A gearbox needs the driven gear for its road speed. The driver slides along a parallel shaft and is pushed into mesh with this gear, sometimes tooth against tooth.
- Driver: 33 teeth, module 2, 20 degrees, 10 mm wide. At its leading end each gap has a countersink, 6 mm wide and 3 mm deep. Shaft distance 75 mm.
- Your gear has the space from 0 to 20 mm along its shaft, between a spacer and the next pinion, and must fill it. The driver arrives from the 0 side and stops at 0 to 10 mm.
- The shaft is a hexagon, 17 mm across flats.
- Torque on this gear: 31 N m at about 470 rpm, in oil.
- 300 a year.

A shaft distance of 75 mm at module 2 means 75 teeth in all, so this gear gets 42. It is turned from C45, broached and hobbed. C45 can also be hardened at the flanks, and here it must be.

The teeth are 10 mm wide like the driver's. At 31 N m they carry 31/0.042 = 740 N. The countersinks at the entry ends of both gears leave about 7 mm of flank in touch at the pitch circle, so the contact pressure is 415 x √(740/(66 x 7) x 75/42) = 700 MPa. Soft C45 lasts only below about 600 MPa, so the teeth of both gears are induction-hardened to 50 HRC or more. A 30 mm hub fills the other 10 mm, so the gear sits on 20 mm of hexagon and can't tip. The bore is 17.1 mm across flats, and at its corners the hub is still 5 mm thick.

Square tooth ends would meet the sliding gear flat and block it. So each of the 42 gaps has a countersink at the entry end, 8 mm wide at 120 degrees, which is 2.3 mm deep. With teeth 6.3 mm apart, one 6 mm wide and 3 mm deep would leave only about 0.3 mm of flat end at the pitch circle. But the tips would stay flat over their whole 1.5 mm and meet flats of 2.1 mm near the driver's roots, so the gears would still block in (1.5 + 2.1)/6.3 = 57% of all positions. Where the teeth meet, every point of this gear's tooth ends lies within 3.9 mm of a countersink's middle, so the 4 mm radius leaves an edge and no flat.

The driver's designer is asked for the same countersinks, 8 mm wide at 120 degrees, at its leading end. With the driver's 6 mm ones, this gear's edges would still land on its flats in 2.1/6.3 = 33% of positions. With 8 mm on both, no flats are left where the teeth meet, and the wedges turn the other gear aside. The far end stays square, as nothing enters there.

CAD program (CadQuery, mm):

```python
"""High gear."""

from math import acos, atan2, cos, degrees, dist, pi, radians, sin, tan
import cadquery as cq

HEX_PLAY = 0.1  # across the flats of a broached hexagon
BACKLASH = 0.07  # taken off each gear's teeth


def polar(r, angle, about=(0, 0)):
    return (about[0] + r * cos(radians(angle)), about[1] + r * sin(radians(angle)))


def bearing_of(a, b):
    """The direction from a to b in degrees."""
    return degrees(atan2(b[1] - a[1], b[0] - a[0]))


def plus(a, b):
    return tuple(u + v for u, v in zip(a, b))


CHAIN_06B = {"pitch": 9.525, "roller": 6.35, "inner": 5.72, "height": 8.2, "plate": 1.2, "pin": 3.28}
PIVOT = (450, 465)
MODULE = 2
THIRD = (0, 90)
SECOND = (72, 111)
INPUT = (132, 66)
THIRD_TEETH = (18, 57)
LOW_TEETH = (18, 57)
HIGH_TEETH = (33, 42)
TOOTH_POINT = 8  # a countersink in each gap points the ends of the teeth that slide into mesh; 6 would leave their tips flat
POINT_ANGLE = 120  # of that countersink
CRANK = (-94, 495)
SPACING_SHAFT = (45, 60)
PLANTER_TEETH = (15, 15)
PLANTER_LINKS = 120


def tangents(circles):
    """The straight runs of a band laid anticlockwise round circles (x, y, r); a negative r presses on its back."""
    runs = []
    for a, b in zip(circles, [*circles[1:], circles[0]]):
        out = bearing_of(a, b) - degrees(acos((a[2] - b[2]) / dist(a[:2], b[:2])))
        runs.append((polar(a[2], out, a), polar(b[2], out, b), out))
    return runs


def meshed(driver, driver_teeth, driver_turn, wheel, wheel_teeth):
    """How far a gear at `wheel` is turned so that it meshes with the gear at `driver`."""
    way = bearing_of(driver, wheel)
    return (way + 180 - 180 / wheel_teeth + (way - driver_turn) * driver_teeth / wheel_teeth) % (360 / wheel_teeth)


def pitch_radius(chain, teeth):
    return chain["pitch"] / 2 / sin(pi / teeth)


def on_main(at):
    return plus(PIVOT, at)


def on_spacing(at):
    return plus(CRANK, at)


def chain_pins(chain, links, centres, teeth, start=0):
    """The pins of a chain, anticlockwise round two sprockets, and how far each sprocket is turned."""
    circles = [(*c, pitch_radius(chain, n)) for c, n in zip(centres, teeth)]
    runs = tangents(circles)
    wraps = [(runs[1 - k][2] - runs[k][2]) % 360 * teeth[1 - k] / 360 for k in (0, 1)]
    straight, pins, turns = (links - sum(wraps)) / 2, [], [0, 0]
    for n in range(links):
        s = (n + start) % links
        k = int(s >= straight + wraps[0])
        s -= k * (straight + wraps[0])
        a, b, out = runs[k]
        if s < straight:
            pins.append(tuple(u + (v - u) * s / straight for u, v in zip(a, b)))
        else:
            turns[1 - k] = out + (s - straight) * 360 / teeth[1 - k]
            pins.append(polar(circles[1 - k][2], turns[1 - k], centres[1 - k]))
    return pins, turns


PLANTER_PINS, PLANTER_SPROCKET_TURN = chain_pins(CHAIN_06B, PLANTER_LINKS, [on_main(THIRD), on_spacing(SPACING_SHAFT)], PLANTER_TEETH)
THIRD_TURN = PLANTER_SPROCKET_TURN[0]
SECOND_TURN = meshed(THIRD, THIRD_TEETH[1], THIRD_TURN, SECOND, THIRD_TEETH[0])
INPUT_TURN = meshed(SECOND, LOW_TEETH[1], SECOND_TURN, INPUT, LOW_TEETH[0])
HIGH_TURN = meshed(INPUT, HIGH_TEETH[0], INPUT_TURN, SECOND, HIGH_TEETH[1])


def tooth_flank(module, teeth):
    """Points (radius, half the tooth's angle) up a 20 degree involute flank, from the root."""
    pitch = module * teeth / 2
    base, root = pitch * cos(radians(20)), pitch - 1.25 * module
    involute = lambda r: tan(acos(base / r)) - acos(base / r)
    half = lambda r: degrees((pi * module / 2 - BACKLASH) / (2 * pitch) + involute(pitch) - involute(max(r, base)))
    low = max(base, root + 0.3 * module)
    return [(root, half(low) + degrees((0.25 if teeth > 30 else 0.12) * module / root)), *[(r, half(r)) for r in (low, (low + pitch) / 2, pitch, pitch + module / 2, pitch + module)]]


def toothed(module, teeth, width):
    """A spur gear from z = 0; a tooth points along x."""
    flank, step = tooth_flank(module, teeth), 360 / teeth
    rim = cq.Workplane("XY").moveTo(*polar(flank[0][0], flank[0][1] - step))
    for k in range(teeth):
        up = [polar(r, step * k - a) for r, a in flank]
        down = [polar(r, step * k + a) for r, a in flank]
        rim = (
            rim.lineTo(*up[0])
            .lineTo(*up[1])
            .threePointArc(up[2], up[3])
            .threePointArc(up[4], up[5])
            .threePointArc(polar(flank[-1][0], step * k), down[5])
            .threePointArc(down[4], down[3])
            .threePointArc(down[2], down[1])
            .lineTo(*down[0])
        )
    return rim.close().extrude(width)


def tooth_points(module, teeth):
    """The countersinks, one in each gap, that end the teeth in a wedge up to their tips at z = 0."""
    slope = tan(radians(POINT_ANGLE / 2))
    cone = cq.Solid.makeCone(TOOTH_POINT / 2 + 0.2 * slope, 0, TOOTH_POINT / 2 / slope + 0.2)
    return (
        cq.Workplane("XY", origin=(0, 0, -0.2))
        .polarArray(module * teeth / 2 + 0.3, 180 / teeth, 360, teeth)
        .eachpoint(lambda at: cone.moved(at), True)
    )


def make_high_gear():
    hub = cq.Workplane("XY", origin=(0, 0, 10)).circle(30 / 2).extrude(10)
    bore = (
        cq.Workplane("XY")
        .polygon(6, 17 + HEX_PLAY, circumscribed=True)
        .extrude(30, both=True)
        .rotate((0, 0, 0), (0, 0, 1), SECOND_TURN - HIGH_TURN + 30)
    )
    return toothed(MODULE, HIGH_TEETH[1], 10).union(hub).cut(bore).cut(tooth_points(MODULE, HIGH_TEETH[1]))


result = make_high_gear()
```
